Tubes must stay in their rack when it tips over, and be seen from outside; this cover does both. Datum: rack centre, z 0 at the ledge it rests on; mm.

The rack's step is 124.4 x 82.1 and 4 high; stay within 127.7 x 85.4. Cap tops reach z 26.5 over x ±53.9, y ±35.9. Each end has a slot, x 57.0 to 59.85, 14 wide, its inner edge bevelled 45° from z 3.5 to 2.8.

A latch slides there: back at x 56.1, feet at z 5.4, 39.6 wide, 19.4 high, rising 5. Ears stand out 2.7 a side, 5.8 deep; beyond them, sprung noses 0.9 (4.5 above the feet) and stop teeth 2.0 (top at 5.4). Its blade enters the slot from x 58.3.

Hold 20 N upward at either end; carry 30 N of racks, skirts 124.56 x 82.28 inside. -80 to +100 °C; 100,000 yearly.

Clear PC shows the tubes and stays tough in the freezer. The cover is an injection moulded box with 1.2 mm walls, 28.2 mm high, which leaves 0.5 mm over the caps.

- A recess at each end has a floor at 5.4 mm and lips that keep the latch's ears in.
- Bumps in its sides give the noses two resting places. Windows behind them stop the teeth after 5 mm, and also let the mould's core reach the bumps.
- A hook hangs behind the latch on two straps, 1.8 x 1.05 mm, so it clicks into the slot lightly. Its barb reaches 1.0 mm under the bevelled edge. The blade behind it stops it slipping out; plain tension in the straps is 20 / 3.8 mm² = 5 MPa.
- The barb sits between the straps, where the cavity can reach it from above.
- Raised corners, 1.6 mm high, locate the next rack's skirt with 0.3 mm of play.

The model, in CadQuery:

```python
"""Cover."""

from math import radians, tan
import cadquery as cq

DRAFT = 0.5
WALL = 1.2
PLAY = 0.25
FOOT_L, FOOT_W, FOOT_R = 127.76, 85.48, 2  # ANSI/SLAS 1 footprint
LEDGE_Z, DECK_Z = 26, 30
GROOVE_X = 56
GROOVE_R = 1.5
SKIRT = 1.6
COVER_L, COVER_W, COVER_H, COVER_R = 127.3, 85, 28.2, 0.8
COVER_GROOVE = 0.2
SILL_Z, CHEEK = 5.4, 1.3  # floor and walls of the latch recess
WING_Z, WING_Y = 25, 38  # the ends slope down to the recess
LUG_H, LUG_L, LUG_RAMP, LUG_PLAY = 1.6, 7, 17, 0.3  # stacking corners
DIMPLE_D, GATE_PAD_D, GATE_PAD = 2.5, 5, 0.6
DIMPLE = DIMPLE_D / 2 / tan(radians(59))
LATCH_X, LATCH_Z = 56.1, LEDGE_Z + SILL_Z
LATCH_D = 7.1
LATCH_W = 39.6
LATCH_H = 19.4
PLATE_X = 3.6
PLATE_BACK = 2.2
LATCH_PLAY = 0.15
TRAVEL = 5
SLIT = 1
LAND = 0.4
WEDGE = tan(radians(4))  # slope between the latch's blade and the hook's head: self-locking, but the pressure falls off as soon as the latch rises
EAR = 2.7
EAR_D = 5.8
EAR_H = 2
ARM_Z = EAR_H + SLIT
NOSE, NOSE_RAMP = 0.9, 1.3  # the latch's noses cross a bump of the recess, going down on ramps of 35 degrees
HOLD_RAMP = 0.65  # steeper ramps, of 54 degrees, keep the latch locked
NOSE_Z = ARM_Z + NOSE_RAMP + LAND
TOOTH_D = 2.6
TOOTH_Z = 5.4
RECESS_X, MOUTH_Y = LATCH_X - LATCH_PLAY, LATCH_W / 2 + LATCH_PLAY
CREST_Y = MOUTH_Y + EAR
CHEEK_Y = CREST_Y + NOSE
BUMP_Z = NOSE_Z - HOLD_RAMP * LATCH_PLAY / NOSE
HOOK_W, HOOK_T, HOOK_TIP = 11, 1.1, -5.2
STRAP_W, STRAP_T = 1.8, 1.05  # each hangs on two light spring straps behind the latch
BARB_W, CATCH, HOOK_PLAY = 5, 1, 0.1  # its barb reaches under the deck's edge, at 45 degrees
BEVEL = 0.7  # of that edge
HEAD_X = PLATE_BACK - HOOK_PLAY
HOOK_X = HEAD_X - HOOK_T
ROOT_X = -LATCH_PLAY - LATCH_H * tan(radians(DRAFT))
BARB_Z = DECK_Z - WALL + BEVEL - LATCH_Z
BARB_TIP = (HOOK_X - HOOK_PLAY - CATCH, BARB_Z - HOOK_PLAY - CATCH)
SLOT_W = HOOK_W + 3 * SLIT
ON_SILL = (LATCH_X, 0, SILL_Z)


def lean(height):
    """How far a drafted wall moves over this height."""
    return height * tan(radians(DRAFT))


def both_ends(part):
    """This part of one end, and its twin at the other end."""
    return part.union(part.rotate((0, 0, 0), (0, 0, 1), 180))


def dimple(z):
    """What the point of the drill that takes off a sprue leaves in the level face at this height."""
    return cq.Workplane(obj=cq.Solid.makeCone(0, DIMPLE_D / 2, DIMPLE, pnt=cq.Vector(0, 0, z - DIMPLE)))


def corner_grooves(width, depth, height):
    """The four upright grooves in the long sides."""
    groove = cq.Solid.makeCone(GROOVE_R, GROOVE_R + lean(height), height)
    return (
        cq.Workplane()
        .rarray(2 * GROOVE_X, width + 2 * (GROOVE_R - depth), 2, 2)
        .eachpoint(lambda loc: groove.moved(loc))
    )


def recess(grow=0, cheek=0):
    """What one end of the cover lacks: the sloping wings and the latch's guide; grown by the walls, what its inside lacks."""
    back, sill, top = RECESS_X - cheek, SILL_Z - grow, COVER_H + LUG_H
    flare = lean(top - sill)
    wings = (
        cq.Workplane("YZ", origin=(back - flare, 0, 0))
        .polyline([(-MOUTH_Y, WING_Z - grow), (MOUTH_Y, WING_Z - grow), (WING_Y, COVER_H - grow), (WING_Y, top),
                   (-WING_Y, top), (-WING_Y, COVER_H - grow)])
        .close()
        .extrude(2 * LATCH_D)
    )
    ear_x = EAR_D + 2 * (LATCH_PLAY + grow + flare)
    guide = (
        cq.Workplane(cq.Plane(origin=(back - flare, 0, top), xDir=(1, 0, 0), normal=(0, 0, -1)))
        .moveTo(ear_x / 2, 0)
        .rect(ear_x, 2 * (CHEEK_Y + cheek + flare))
        .extrude(top - sill, taper=DRAFT)
        .moveTo(LATCH_D, 0)
        .rect(2 * LATCH_D, 2 * (MOUTH_Y + grow + flare))
        .extrude(top - sill, taper=DRAFT)
    )
    return wings.union(guide)


def cover_hollow():
    pad = cq.Solid.makeCone(DIMPLE_D / 2, GATE_PAD_D / 2, GATE_PAD, pnt=cq.Vector(0, 0, COVER_H - WALL - GATE_PAD))
    return (
        cq.Workplane()
        .placeSketch(cq.Sketch().rect(COVER_L - 2 * WALL, COVER_W - 2 * WALL).vertices().fillet(FOOT_R - WALL))
        .extrude(COVER_H - WALL, taper=DRAFT)
        .faces(">Z").edges().fillet(WALL / 3)
        .cut(both_ends(recess(WALL, CHEEK)))
        .cut(cq.Workplane(obj=pad))
    )


def cheek_bumps():
    """In both sides of one recess, the bump that the latch's nose crosses between its two ends."""
    wall, low = CHEEK_Y + LAND, BUMP_Z + HOLD_RAMP
    high, rise = ARM_Z + TRAVEL + NOSE_RAMP * LATCH_PLAY / NOSE, NOSE_RAMP * (NOSE + LAND) / NOSE
    return (
        cq.Workplane("YZ", origin=(TOOTH_D + LAND, 0, 0))
        .polyline([(CREST_Y, low), (CHEEK_Y, BUMP_Z), (wall, BUMP_Z), (wall, high + rise), (CREST_Y, high)])
        .close()
        .extrude(EAR_D - TOOTH_D)
        .mirror("XZ", union=True)
        .translate(ON_SILL)
    )


def cheek_windows():
    """The windows under and behind those bumps, open below; their top edges stop the raised latch."""
    step, outside = TOOTH_D + LAND, CHEEK_Y + CHEEK + PLAY
    behind = cq.Workplane(origin=(-LATCH_PLAY, CHEEK_Y, -WALL)).box(
        step + LATCH_PLAY, CHEEK + PLAY, WALL + TOOTH_Z + TRAVEL, centered=False)
    under = cq.Workplane(origin=(step, CREST_Y, -WALL)).box(
        EAR_D + PLAY - step, outside - CREST_Y, WALL + BUMP_Z, centered=False)
    return behind.union(under).mirror("XZ", union=True).translate(ON_SILL)


def hook_opening():
    """The gap in the back and floor of one recess, for hook and blade."""
    return (
        cq.Workplane(origin=(PLATE_X + PLAY - LATCH_D / 2, 0, -WALL))
        .rect(LATCH_D, SLOT_W)
        .extrude(WALL + LATCH_H, taper=DRAFT)
        .translate(ON_SILL)
    )


def cover_hook():
    """It slips in and out of the deck with a fraction of the rack's weight, unless the latch's blade stands behind its head."""
    tip_x, tip_z = BARB_TIP
    low, high = HOOK_TIP - 1, LATCH_H + 1

    def upright(half_width, slope):
        """A block as wide as this at the sill, with sides that lean outward or inward."""
        bottom, top = half_width + slope * lean(low), half_width + slope * lean(high)
        return (
            cq.Workplane("YZ")
            .polyline([(-bottom, low), (bottom, low), (top, high), (-top, high)])
            .close()
            .extrude(LATCH_D, both=True)
        )

    straps = (
        cq.Workplane("XZ")
        .polyline([(ROOT_X, LATCH_H), (ROOT_X - STRAP_T, LATCH_H), (HOOK_X - STRAP_T, 0), (HOOK_X - STRAP_T, -STRAP_T),
                   (HOOK_X, -WALL), (HOOK_X, 0)])
        .close()
        .extrude(HOOK_W, both=True)
        .cut(upright(HOOK_W / 2 - STRAP_W, -1))
    )
    head = (
        cq.Workplane("XZ")
        .polyline([(HOOK_X, 0), (HOOK_X, tip_z - PLAY), (HOOK_X + LAND, HOOK_TIP), (HEAD_X - WEDGE * HOOK_TIP, HOOK_TIP),
                   (HEAD_X + WEDGE * PLAY, -PLAY), (HEAD_X - PLAY, 0)])
        .close()
        .extrude(HOOK_W, both=True)
    )
    barb = (  # between the straps
        cq.Workplane("XZ")
        .polyline([(HOOK_X, BARB_Z), BARB_TIP, (tip_x, tip_z - PLAY), (HOOK_X + LAND, HOOK_TIP), (HOOK_X + LAND, BARB_Z)])
        .close()
        .extrude(BARB_W / 2, both=True)
    )
    return straps.union(head).intersect(upright(HOOK_W / 2, 1)).union(barb).translate(ON_SILL)


def stacking_lug():
    """An angle rib that locates the skirt of the next rack."""
    x, y = FOOT_L / 2 - SKIRT - LUG_PLAY, FOOT_W / 2 - SKIRT - LUG_PLAY
    top = COVER_H + LUG_H
    foot = COVER_H - (COVER_H - WING_Z) * (WING_Y - y + LUG_RAMP) / (WING_Y - MOUTH_Y)
    return (
        cq.Workplane("YZ", origin=(x - WALL, 0, 0))
        .polyline([(y - LUG_RAMP, foot), (WING_Y, COVER_H), (y, COVER_H), (y, top), (y - WALL, top)])
        .close()
        .extrude(WALL)
        .union(cq.Workplane(origin=(x - LUG_L, y - WALL, COVER_H)).box(LUG_L, WALL, LUG_H, centered=False))
        .edges("|Z").edges(">Y").fillet(COVER_R)
    )


cover = (
    cq.Workplane()
    .placeSketch(cq.Sketch().rect(COVER_L, COVER_W).vertices().fillet(FOOT_R))
    .extrude(COVER_H, taper=DRAFT)
    .faces(">Z").edges().fillet(COVER_R)
    .cut(corner_grooves(COVER_W, COVER_GROOVE, COVER_H))
    .cut(both_ends(recess()))
    .cut(cover_hollow())
    .cut(both_ends(hook_opening()))
    .cut(both_ends(cheek_windows()))
    .union(both_ends(cover_hook()))
    .union(both_ends(cheek_bumps()))
    .union(both_ends(stacking_lug().mirror("XZ", union=True)))
    .cut(dimple(COVER_H))
)

result = cover
```
